We need a block that closes the end of a busway cover and gives its neighbours something to screw into. The same block goes at both ends of both covers: 12,000 a year.

Datum: the middle of the cover's end, on its outer face; z away from the housing. Side lips stand 126 mm apart inside. At the top they turn inward, leaving 121 between them, with their underside at z 22.5 and top at z 24.5. M8 screws come up through the cover at x ±50, 17 mm in from the end, and reach 13.9 mm into the block. A joint cover lies on top at z 24.5, with M8 screws on the same axes. Guards are screwed to the end face with M8 at x ±23.5, z 12.25. Keep within 40 mm of the end; an outlet's lid folds back between the lips beyond that, and comes to rest on one block's top edge, the one away from the cover's end. Someone lifting the section by one guard puts about 60 N on it. Indoor use.

At 12,000 a year a die casting pays, and A380 takes threads directly.

The block is 123 x 34 x 24.5 mm. Shoulders step it in under the turned lips, with 0.8 mm of play below and beside them, so it slides in from the end and finishes level with their tops.

The loads are small, so most of the metal is cored out. A pocket in each face leaves a 3 mm web between them, with long walls 2 mm thick at the mouth. What remains is there for the threads: two upright bosses of 14 mm and two lengthwise barrels of 13. A flute in each narrow end removes the lump behind the boss and leaves about 3 mm round the thread.

All four M8 threads run right through. The upright ones take the cover's screw from below and the joint cover's from above, and the lengthwise ones work from either face. The block can therefore be turned for any corner. The joint cover's screws may reach at most 10 mm into it, as they meet the cover's screws at 10.6. Draft is 1.5° outside below the shoulders, and 3° above them and in the pockets. The first 2 mm under each shoulder are still drawn upright, and must get the same 1.5° before the die is cut.

The model, in build123d:

```python
"""End block, built about its own middle: 12.25 above the cover's outer face and 17 in from the cover's end. z points away from the housing."""

from math import radians, tan
from build123d import *

WIDTH = 130
LIP_T = 2
LIP_OUT = 24.5
RETURN_W = 4.5
BLOCK_W, BLOCK_L, BLOCK_CHAMFER = 123, 34, 2.5
BLOCK_WALL, BLOCK_END, POCKET_R, POCKET_FLOOR_R = 2, 5, 1.5, 0.8
BLOCK_WEB = 3  # between the upper and the lower pocket
RELIEF_R, RELIEF_DEPTH = 10, 4  # a flute in each end cores out the metal behind the boss
BLOCK_PLAY = 0.8  # under and beside the lips' returns, so that a block slides in from the cover's end
BOSS_X, BOSS_D, BARREL_X, BARREL_D = 50, 14, 23.5, 13
CAST_DRAFT_IN, CAST_DRAFT_OUT = 3, 1.5
M8 = 8
M8_LEAD = 0.3
SHOULDER_Z = LIP_OUT / 2 - LIP_T - BLOCK_PLAY  # from a block's middle to its steps under the lips' returns
UNDER = (Align.CENTER, Align.CENTER, Align.MAX)


def lean(height, angle):
    return height * tan(radians(angle))


def end_block_casting():
    """Die casting, parted at its shoulders; two slides form the long faces and core the barrels."""
    top, x = LIP_OUT / 2, BLOCK_W / 2
    neck, shoulder = WIDTH / 2 - RETURN_W - BLOCK_PLAY, SHOULDER_Z
    ledge = shoulder - BLOCK_WALL
    heel = x - lean(ledge + top - BLOCK_CHAMFER, CAST_DRAFT_OUT)
    half = [(heel - BLOCK_CHAMFER, -top), (heel, BLOCK_CHAMFER - top), (x, ledge), (x, shoulder),
            (neck, shoulder), (neck - lean(top - shoulder, CAST_DRAFT_IN), top)]
    depth = top - BLOCK_WEB / 2
    with BuildPart() as pocket:
        with BuildSketch(Plane.XY.offset(top)) as mouth:
            Rectangle(BLOCK_W - 2 * BLOCK_END, BLOCK_L - 2 * BLOCK_WALL)
            with Locations((-BOSS_X, 0), (BOSS_X, 0)):
                Circle(BOSS_D / 2, mode=Mode.SUBTRACT)
            corners = mouth.vertices().group_by(Axis.X)
            fillet(corners[0] + corners[-1], POCKET_R)
        extrude(amount=-depth)
        draft(pocket.faces().sort_by(Axis.Z)[1:-1], Plane.XY.offset(top), -CAST_DRAFT_IN)
        with Locations(Plane.XZ), Locations((-BARREL_X, 0), (BARREL_X, 0)):
            Cylinder(BARREL_D / 2, BLOCK_L, mode=Mode.SUBTRACT)
        fillet(pocket.edges().filter_by(Axis.Y).filter_by_position(Axis.X, -BOSS_X, BOSS_X), POCKET_R)
        fillet(pocket.faces().group_by(Axis.Z)[0].edges().filter_by(Axis.X), POCKET_FLOOR_R)
    with BuildPart() as flute:
        Cone(RELIEF_R + lean(LIP_OUT, CAST_DRAFT_OUT), RELIEF_R, LIP_OUT, align=UNDER)
        fillet(flute.edges().sort_by(Axis.Z)[-1], POCKET_R)
    with BuildPart() as block:
        with BuildSketch(Plane.XZ):
            Polygon(*half, *[(-u, v) for u, v in reversed(half)], align=None)
        extrude(amount=BLOCK_L / 2, both=True)
        add(pocket.part, mode=Mode.SUBTRACT)
        add(pocket.part, rotation=(180, 0, 0), mode=Mode.SUBTRACT)  # the pocket toward the cover
        with Locations((0, 0, ledge)), PolarLocations(x + RELIEF_R - RELIEF_DEPTH, 2):
            add(flute.part, mode=Mode.SUBTRACT)
    return block.part


casting = end_block_casting()
with BuildPart() as block:
    add(casting)
    with Locations((-BOSS_X, 0, LIP_OUT / 2), (BOSS_X, 0, LIP_OUT / 2)):  # M8 through: the block's screw below, the joint cover's above
        CounterSinkHole(M8 / 2, M8 / 2 + M8_LEAD, counter_sink_angle=90)
    for face in (Plane.XZ, Plane.XZ.reverse()):  # M8 through, for the guards
        with Locations(face.offset(BLOCK_L / 2)), Locations((-BARREL_X, 0), (BARREL_X, 0)):
            CounterSinkHole(M8 / 2, M8 / 2 + M8_LEAD, counter_sink_angle=90)

result = block.part
```
